- Carries one planet gear of a robot joint's output stage between a flange and a cage. Depths are from the joint's mounting face.
- Flange: 3.99 mm hole through it, from -0.3 to 6.6. The pin is held here and must not stand out at the front.
- Planet: two ball bearings side by side, bore 4 mm, from 7.3 to 12.3; inner rings are 5.2 mm outside. They must slide on by hand.
- The planet's front lip, bore 7.6 mm, starts at 6.9 and turns round the pin.
- Cage: 4.02 mm hole from 12.4 to 14.4, slid on last.
- Load: 222 N across at peak torque, centred at 9.8, in either direction.
- 4,500 a year.

One end must be tight and the other must slide, so a plain dowel will not do. The pin has two ground diameters with a collar between them.

The front 6.5 mm is 4.006 mm, pressed 0.016 mm tight into the flange. The collar, 5.2 mm across and 0.7 mm long, stops on the flange's rear face. It sets the bearings at depth 7.3 and touches only their inner rings. Behind it the pin is 3.994 mm, so the bearings slide on and the cage follows with 0.026 mm of play. The ends lie at 0.1 and 14.1, inside both neighbours.

Even if the cage gave no support, bending at the flange would be 222 N × 3.2 mm / 6.31 mm³ = 113 MPa, which is low for steel. 100Cr6, turned, hardened to 60 HRC and ground, keeps both fits from wearing.

CAD program (FreeCAD, mm):

```python
"""Output pin."""

import math
import FreeCAD as App
import Part
from FreeCAD import Vector

# open 684: a pair bears 450 N standing, twice a pin's load at peak torque
PLANET_BEARING_BORE, PLANET_BEARING_INNER_LAND = 4, 5.2
EDGE = 0.2
LEAD = 0.3
SEAT = 0.006
SLIDE = 0.006
FLANGE_BACK = 6.6  # the flange's rear face, on which the collar stops
PIN2_SEAT, PIN2_D, PIN2_AT, PIN2_BACK = PLANET_BEARING_BORE + SEAT, PLANET_BEARING_BORE - SLIDE, 0.1, 14.1
PLANET2_AT = 7.3


def chamfered(corners):
    """The points of an outline of (diameter, z) or (diameter, z, chamfer)."""
    points = []
    for k, (d, z, *size) in enumerate(corners):
        if not size:
            points.append((d, z))
            continue
        for other in (corners[k - 1], corners[(k + 1) % len(corners)]):
            share = size[0] / math.hypot((other[0] - d) / 2, other[1] - z)
            points.append((d + (other[0] - d) * share, z + (other[1] - z) * share))
    return points


def half_section(corners):
    """The face that is revolved into a round piece."""
    points = [Vector(d / 2, 0, z) for d, z in chamfered(corners)]
    return Part.Face(Part.makePolygon(points + points[:1]))


OUTPUT_PIN = [(0, PIN2_AT), (PIN2_SEAT, PIN2_AT, EDGE), (PIN2_SEAT, FLANGE_BACK), (PLANET_BEARING_INNER_LAND, FLANGE_BACK), (PLANET_BEARING_INNER_LAND, PLANET2_AT),
              (PIN2_D, PLANET2_AT), (PIN2_D, PIN2_BACK, LEAD), (0, PIN2_BACK)]

pin = half_section(OUTPUT_PIN).revolve(Vector(0, 0, 0), Vector(0, 0, 1), 360)

result = pin
Part.show(result)
```
